Wall panels of a welded enclosure hang between posts whose spacing strays from bay to bay, and one side of each bay needs a filler so that the panels' screws don't pull the sheet out of shape. The filler lies between a 76.2 mm wide post face and panel flanges that reach from 24 mm on one side of the screw line to 20 mm on the other; deck and beam are 2,173 mm apart, and M5 screws pass at 88.75, 408.75, 631.5, 951.5, 1,221.5, 1,541.5, 1,764.25 and 2,084.25 mm above the deck. The nominal gap is 4.76 mm, the filler only carries clamping force, and 160 are needed a year.

One strip for the full height serves every panel in a bay, and the fitter has only one piece to hold.

It is laser-cut from 4.76 mm S235. The thickness is the adjustment: where a bay comes out narrow or wide, the same outline is cut from the next stock plate, 3.04 or 6.35 mm, which covers about 1.6 mm either way.

The strip is 2,169 mm long and so stays 2 mm clear of deck and beam. It is 40 mm wide, centred on the screws: it backs the flange to its free edge and ends 4 mm behind the panel's face.

The eight holes are 6.6 mm for M5 screws, to allow for errors along the post. Their pattern is symmetrical, so the strip fits either way up. It is painted.

The part in build123d (millimetres):

```python
"""Panel shim. The middle of its outline is the origin and y points up, so the deck is at y = -1086.5."""

from build123d import *

X, Y, Z = Vector(1, 0, 0), Vector(0, 1, 0), Vector(0, 0, 1)
CUT = Mode.SUBTRACT
LIGHT = 4.76
DECK = 305  # top of the deck
POST_TOP = 2478
PANEL_GAP = 2
PANEL_MIDDLE = 588
PANEL_M = 5  # the panels' screws take one diameter in a post's wall
SHIM, SHIM_WIDTH = LIGHT, 40  # a shim is picked to suit each bay, and takes up what the weldments stray


def plane(at, way):
    """The plane through a point whose normal is way."""
    way = Vector(way).normalized()
    across = Y if abs(way.X) > 0.7 else X
    return Plane(origin=at, x_dir=across - way * across.dot(way), z_dir=way)


def grid(xs, ys, zs):
    many = lambda v: v if isinstance(v, (list, tuple, range)) else [v]
    return [Vector(x, y, z) for x in many(xs) for y in many(ys) for z in many(zs)]


def both(size):
    return (-size, size)


def outline(points):
    """A sketch through (x, y) points; a third number rounds that corner."""
    with BuildSketch(mode=Mode.PRIVATE) as sketch:
        flat = [p[:2] for p in points]
        clockwise = sum(a[0] * b[1] - a[1] * b[0] for a, b in zip(flat, flat[1:] + flat[:1])) < 0
        Polygon(*(flat[::-1] if clockwise else flat), align=None)
        for x, y, radius in (p for p in points if len(p) > 2):
            fillet(sketch.vertices().sort_by_distance((x, y, 0))[0], radius)
    return sketch.sketch


def rectangle(x0, x1, y0, y1, radius=0):
    return [(x, y, radius) if radius else (x, y) for x, y in ((x0, y0), (x1, y0), (x1, y1), (x0, y1))]


def centred(width, height, radius=0):
    return rectangle(-width / 2, width / 2, -height / 2, height / 2, radius)


def prism(points, z0, z1, on=Plane.XY, mode=Mode.ADD):
    sketch = outline(points) if isinstance(points, list) else points
    return extrude(on.offset(z0) * sketch, z1 - z0, dir=on.z_dir, mode=mode)


def holes(points, way, d, depth):
    """Holes from the face whose normal is way."""
    with Locations(*(plane(p, way) for p in points)):
        Cylinder(d / 2, depth, align=(Align.CENTER, Align.CENTER, Align.MAX), mode=CUT)


POST_H = POST_TOP - DECK
PANEL_END = (POST_H - 2 * PANEL_MIDDLE - 5 * PANEL_GAP) / 2
ROW_HEIGHTS = (PANEL_END, PANEL_MIDDLE, PANEL_MIDDLE, PANEL_END)
ROW_Z = [sum(ROW_HEIGHTS[:k]) + (k + 1) * PANEL_GAP + h / 2 for k, h in enumerate(ROW_HEIGHTS)]  # middles, above the deck
PANEL_SCREW = 160  # above and below the middle of a row
POST_HOLES = [z + v for z in ROW_Z for v in both(PANEL_SCREW)]

with BuildPart() as strip:
    prism(centred(SHIM_WIDTH, POST_H - 2 * PANEL_GAP), 0, SHIM)
    holes(grid(0, [z - POST_H / 2 for z in POST_HOLES], 0), -Z, PANEL_M + 1.6, SHIM)

result = strip.part
```
